Design the housing for the board that reads the robot's motor angles; 200 a year. It hangs on a steel wall in a workshop with dust and splashes. A flat lid with a gasket will be drawn to suit your rim.

Datum is the centre of the mounting face, z away from the wall. The wall has M4 threads at (±28, ±28), to be reached from inside, and a cable hole at (0, 41) whose rubber grommet stands 3 mm proud and is 36 mm across. The board is 92 × 82 mm, centred at (0, −15), with holes at x ±42, y 22 and −52. It stands on 15 mm spacers with M3 studs 6 mm long. Its leads need 65 mm above it to turn back to the hole. A data socket with an M16 × 1.5 thread and a 20 mm flange enters from the −x side, 70 mm from the wall.

The box needs a stiff, flat rim for a gasket, threads at several depths and room for a bundle of leads. A sand casting in A356 gives all that in one piece, and a pattern is affordable at 200 a year.

It is 140 mm square at the rim and 108 mm deep, with 5 mm walls and 1.5° of draft. Spacers, board and leads take 82 mm above the 8 mm floor, which leaves 18 mm. Posts in the corners take M5 lid screws at ±59 mm, outside the board's outline.

The floor has 4.5 mm holes for the wall screws, M3 threads for the spacers and a 37 mm window that clears the grommet by 0.5 mm all round. Because the side wall leans with the draft, a 24 mm flat is cut for the data socket. About 4 mm of thread remains there, under three turns, so the socket mustn't be overtightened. Rim and back are faced, and the casting is tumbled and powder-coated.

The lid's gasket seals only the rim. Behind a dry back, splashes that run down the wall would creep in through the screw holes and the window, as the grommet seals the wall's hole and not the 0.5 mm gap round itself. The back is therefore bedded on a 3 mm bead of neutral-cure silicone, laid in a closed ring round the window and round each of the four screw holes, and the screws are tightened while it is wet. The spacers' studs take thread sealant, as their holes go through the floor. Both go on the assembly drawing. A box that is taken down must be cut free, and its back cleaned and sealed anew.

The part in CadQuery (millimetres):

```python
"""Resolver box."""

import math
import cadquery as cq

PITCH = {5: 0.8}  # ISO 261 coarse
CLEAR = {4: 4.5}  # ISO 273 medium
RUN_OUT = 2.5  # pitches of core hole under a thread
DRAFT = 1.5


def corners(x, y, at=(0, 0)):
    return [(at[0] + i * x, at[1] + j * y) for i, j in ((1, 1), (-1, 1), (-1, -1), (1, -1))]


BOX_SIDE = 140
BOX_HEIGHT = 108
BOX_WALL = 5
BOX_FLOOR = 8
BOX_CORNER = 12
BOX_SCREWS = corners(28, 28)
LID_SCREWS = corners(59, 59)
BOX_HOLE_AT = (0, 41)
BOX_WINDOW = 37  # silicone between back and wall seals it and the screw holes
X31_SEAT = cq.Plane((-BOX_SIDE / 2 + 2, 0, 70), (0, 1, 0), (-1, 0, 0))
BOARD_AT = (0, -15)
BOARD_HOLES = corners(42, 37, BOARD_AT)  # through the floor, so the spacers' studs take thread sealant


def oblong(width, height, radius):
    return cq.Sketch().rect(width, height).vertices().fillet(radius)


def pad(size, z0, z1, at=(0, 0)):
    """A rounded rectangle (width, height, radius) at z0, drawn to z1 with draft."""
    less = abs(z1 - z0) * math.tan(math.radians(DRAFT))
    end = oblong(size[0] - 2 * less, size[1] - 2 * less, size[2] - less)
    return (
        cq.Workplane("XY", origin=(at[0], at[1], z0))
        .placeSketch(oblong(*size), end.moved(cq.Location(cq.Vector(0, 0, z1 - z0))))
        .loft(ruled=True)
    )


def box_skin():
    return pad((BOX_SIDE, BOX_SIDE, BOX_CORNER), BOX_HEIGHT, 0)


def box_room():
    side = BOX_SIDE - 2 * BOX_WALL
    room = pad((side, side, BOX_CORNER - BOX_WALL), BOX_HEIGHT, BOX_FLOOR).edges("<Z").fillet(2.5)
    for x, y in LID_SCREWS:  # corner posts for the lid's screws
        post_at = (x + math.copysign(6.5, x), y + math.copysign(6.5, y))
        room = room.cut(pad((30, 30, 9), BOX_FLOOR, BOX_HEIGHT, at=post_at))
    return room


blank = box_skin().cut(box_room())

# rim: tapped M5 holes with their core holes
piece = (
    blank.copyWorkplane(cq.Workplane("XY", origin=(0, 0, BOX_HEIGHT)))
    .pushPoints(LID_SCREWS)
    .cboreHole(5 - PITCH[5], 5, 14, 14 + RUN_OUT * PITCH[5])
)

# back: window, screw holes and tapped M3 holes through the floor
piece = (
    piece.copyWorkplane(cq.Workplane("XY", origin=(0, 0, BOX_FLOOR)))
    .pushPoints([BOX_HOLE_AT])
    .hole(BOX_WINDOW, BOX_FLOOR)
    .pushPoints(BOX_SCREWS)
    .hole(CLEAR[4], BOX_FLOOR)
    .pushPoints(BOARD_HOLES)
    .hole(3, BOX_FLOOR)
)

# side: spot face and tapped M16 hole through the wall
piece = (
    piece.copyWorkplane(cq.Workplane(X31_SEAT).workplane(offset=3))
    .pushPoints([(0, 0)])
    .cboreHole(16, 24, 3, 3 + 6)
)

result = piece
```
